In a two-ferrule tube fitting for high-purity gas, this ring makes the seal. It also steers a second, harder ring into the tube. Distances run outward from the mouth of the fitting's port.

- Tube: annealed 316L, 6.35 mm.
- Port: a cone of 20° a side, 8.4 mm at the mouth, narrowing to 6.45 mm. The mouth's rim is thin and should be spared.
- Second ring: 370 HV, with a nose of 7.5 mm at its tip and 7.7 mm behind. The tip starts at 2.2 mm. It must be bent inward over up to 0.9 mm of travel.
- Nut: 9.9 mm inside, with a step at 3.8 mm that moves 1.6 mm inward as it is tightened. About 0.9 mm of this drives the ring into the port. The push is about 13 kN.
- It must seal at 351 bar and in vacuum, after 200 °C bakes and two remakes.
- Yearly need: 4,000.

The ring has to yield onto the tube yet stay stiff enough to bend a 370 HV nose. Cold-drawn 316 at 300 HV lies between the two. It is turned and reamed from bar, so the tapers run true to the 6.45 mm bore, then deburred and passivated.

The flank is 12° a side against the port's 20°, so only the 7.3 mm nose bears and the thin mouth is spared. The nose ends in a 0.4 mm land. It touches 1.5 mm inside the port and has 1.17 mm of taper ahead of it.

In the heel, a cone of 30° a side opens to 7.9 mm. It takes the second ring's nose and gives it 0.91 mm of travel inward.

The rim is 9.1 mm in diameter, which leaves 0.4 mm a side in the nut. It should spread to about 9.8 mm, an estimate that trial make-ups must confirm.

The part in build123d (millimetres):

```python
"""Front ferrule. Heel at z = 0, nose on top."""

from math import radians, tan
from build123d import *

def slope(degrees):
    return tan(radians(degrees))


TUBE_FIT = 6.45  # socket and ferrules, for 1/4 inch (6.35) tube
FRONT_D, FRONT_L, FRONT_RIM = 9.1, 4.1, 1.3  # the rim spreads to 9.8 in the pull-up, clear of the nut's core
FRONT_TIP_D, FRONT_ANGLE = 7.3, 12  # flatter than the cone, so the nose bears and spares the mouth
CAM_D, CAM_ANGLE = 7.9, 30  # rear cone of the front ferrule


def half_section(steps):
    """Outline between the axis and a run of (diameter, z) steps."""
    return [(0, steps[0][1]), *[(d / 2, z) for d, z in steps], (0, steps[-1][1])]


FRONT_FLANK_D = FRONT_TIP_D + 2 * (FRONT_L - FRONT_RIM) * slope(FRONT_ANGLE)
FRONT_OUTSIDE = [(FRONT_D, 0), (FRONT_D, FRONT_RIM - (FRONT_D - FRONT_FLANK_D) / 2), (FRONT_FLANK_D, FRONT_RIM), (FRONT_TIP_D, FRONT_L)]

with BuildPart() as ferrule:
    with BuildSketch(Plane.XZ):
        Polygon(*half_section(FRONT_OUTSIDE), align=None)
    revolve(axis=Axis.Z)
    with Locations(Plane.XY.reverse()):
        CounterSinkHole(TUBE_FIT / 2, CAM_D / 2, counter_sink_angle=2 * CAM_ANGLE)

result = ferrule.part
```
